A robot's sensor mast has to stand clear of the batteries behind it. This part lifts the sensor cage off its seat and leads the cables up inside.

Measured from the seat's face and the mast axis:
- the seat has a recess 169 mm across and 3 deep, and six M4 threads on a 179 circle, the first at 30°; the screws are tightened from outside;
- the cage's foot plate lies at 125.5 mm, with four M4 tie rods on a 162 circle at 45°, and a cable opening of 136 mm that must stay free;
- a button lead in a 4 mm sleeve enters at 57°, 93 mm up;
- at the foot nothing may reach beyond radius 110.

The cage and its sensors weigh about 3.5 kg, on slopes of up to 40°. Wet, dusty tunnels. 40 a year.

The shape is round and hollow with two bolt circles, so I turn it from thick 6061 tube and powder coat it. A welded flange would need machining afterwards anyway.

Load hardly counts: 3.5 kg on a 40° slope bends a 170 mm tube with a few newton metres. The sizes come from the screws. The wall is 3.5 mm, with a bore of 163. At the top it thickens inward to 8 mm over a depth of 20, so that the tie rods get 14 mm of thread with 2 mm of metal on either side.

The foot flange is 188 mm across and 8 thick. On the 179 circle an M4 cap head just clears the tube, by 1 mm. A 2.5 mm spigot drops into the seat's recess and finds the place before the screws go in.

The model, in build123d:

```python
"""Pedestal."""

import math
from collections import defaultdict, namedtuple
from build123d import *

HULL_LINE = [(0, -69), (55, -69), (130, -88), (255, -88), (305, -36), (305, 20), (245, 55), (220, 55)]  # inside of a shell
SHELL_T = 3
HULL_TOP = HULL_LINE[-1][1] + SHELL_T
DECK_T = 4
GASKET_T = 2
DECK_TOP = HULL_TOP + GASKET_T + DECK_T
SEAT_R = 94
SEAT_TOP = 112
SEAT_BORE = 168
CASE = (322, 216, 74)
BASE_T = 3
STUD_COLLAR = 4.5
STUD_H = 10
BATTERY_PITCH = STUD_COLLAR + BASE_T + CASE[2]
PEDESTAL_D, PEDESTAL_TOP, PEDESTAL_FLANGE, PEDESTAL_PCD = 170, DECK_TOP + 2 * BATTERY_PITCH + STUD_H + 0.5, 8, 179
POST_PCD = 162
STOP_AT = (126, 57)
STOP_LEAD_Z = 205
PITCH = {3: 0.5, 4: 0.7, 5: 0.8, 6: 1, 8: 1.25, 12: 1.75}
CLEAR = {3: 3.4, 4: 4.5, 5: 5.5, 6: 6.6, 8: 9}
DRILL_POINT = 118
X, Y, Z = Vector(1, 0, 0), Vector(0, 1, 0), Vector(0, 0, 1)
Bore = namedtuple("Bore", "place d depth blind pitch sink ream flat", defaults=(False, 0, 0, False, False))


def polar(r, angle, about=(0, 0)):
    return about[0] + r * math.cos(math.radians(angle)), about[1] + r * math.sin(math.radians(angle))


def circle_of(d, count, start=0, about=(0, 0)):
    return [polar(d / 2, start + 360 * k / count, about) for k in range(count)]


def facing(point, normal):
    return Plane(origin=point, z_dir=normal).location


def on(z, points, normal=Z):
    return [facing((x, y, z), normal) for x, y in points]


def tapped(d, depth, places, blind=True, pitch=None):
    return [Bore(p, d, depth, blind, pitch or PITCH[d]) for p in places]


def drilled(d, depth, places, **kind):
    return [Bore(p, d, depth, **kind) for p in places]


def core_of(hole):
    """Diameter and depth of the drill that starts a hole."""
    if not hole.pitch:
        return hole.d, hole.depth
    return round(hole.d - hole.pitch + 0.01, 1), hole.depth + 2.5 * hole.pitch * hole.blind


def drill(holes):
    """Cuts a hole table into the part that is being built."""
    kinds = defaultdict(list)
    for hole in holes:
        kinds[hole._replace(place=None)].append(hole.place)
    for hole, places in kinds.items():
        (core, depth), r = core_of(hole), hole.d / 2
        mouth = [(hole.sink / 2, 0), (r, r - hole.sink / 2)] if hole.sink else [(r, 0)]
        run_out = [(core / 2, -hole.depth), (core / 2, -depth)] if depth > hole.depth else []
        point = core / 2 / math.tan(math.radians(DRILL_POINT / 2)) * (hole.blind and not hole.flat)
        with BuildPart(mode=Mode.PRIVATE) as tool:
            turned([(0, 0), *mouth, (r, -hole.depth), *run_out, (0, -depth - point)])
        with Locations(*places):
            add(tool.part, mode=Mode.SUBTRACT)


def broken(profile):
    """A profile's points; a third number is the chamfer at that corner."""
    points = []
    for k, (r, z, *size) in enumerate(profile):
        if not size:
            points.append((r, z))
            continue
        for other in (profile[k - 1], profile[(k + 1) % len(profile)]):
            share = size[0] / math.dist((r, z), other[:2])
            points.append((r + (other[0] - r) * share, z + (other[1] - z) * share))
    return points


def turned(profile, mode=Mode.ADD, at=(0, 0)):
    """Revolves a profile of (radius, z) about an upright axis."""
    with BuildSketch(Plane(origin=(*at, 0), x_dir=X, z_dir=-Y), mode=Mode.PRIVATE) as section:
        Polygon(*broken(profile), align=None)
    revolve(section.sketch, Axis((*at, 0), Z), mode=mode)


PEDESTAL_SCREWS = circle_of(PEDESTAL_PCD, 6, 30)
POSTS, PEDESTAL_H = circle_of(POST_PCD, 4, 45), PEDESTAL_TOP - SEAT_TOP
PEDESTAL_IN, PEDESTAL_RIM = 81.5, (77, PEDESTAL_H - 20)  # inner radius; radius and underside of the rim that takes the tie rods
PEDESTAL_PROFILE = [(PEDESTAL_IN, -2.5), (SEAT_BORE / 2 - 0.1, -2.5, 0.5), (SEAT_BORE / 2 - 0.1, 0), (SEAT_R, 0, 0.5), (SEAT_R, PEDESTAL_FLANGE, 0.5), (PEDESTAL_D / 2, PEDESTAL_FLANGE),
                    (PEDESTAL_D / 2, PEDESTAL_H, 0.5), (PEDESTAL_RIM[0], PEDESTAL_H, 0.5), PEDESTAL_RIM, (PEDESTAL_IN, PEDESTAL_RIM[1])]
STOP_WAY = Rot(0, 0, STOP_AT[1]) * facing((PEDESTAL_D / 2, 0, STOP_LEAD_Z - SEAT_TOP), X)
PEDESTAL_HOLES = [*drilled(CLEAR[4], PEDESTAL_FLANGE, on(0, PEDESTAL_SCREWS, -Z)), *tapped(4, 14, on(PEDESTAL_H, POSTS)), *drilled(4, 4, [STOP_WAY])]
profile = PEDESTAL_PROFILE
holes = PEDESTAL_HOLES

with BuildPart() as piece:
    turned(profile)
    drill(holes)

result = piece.part
```
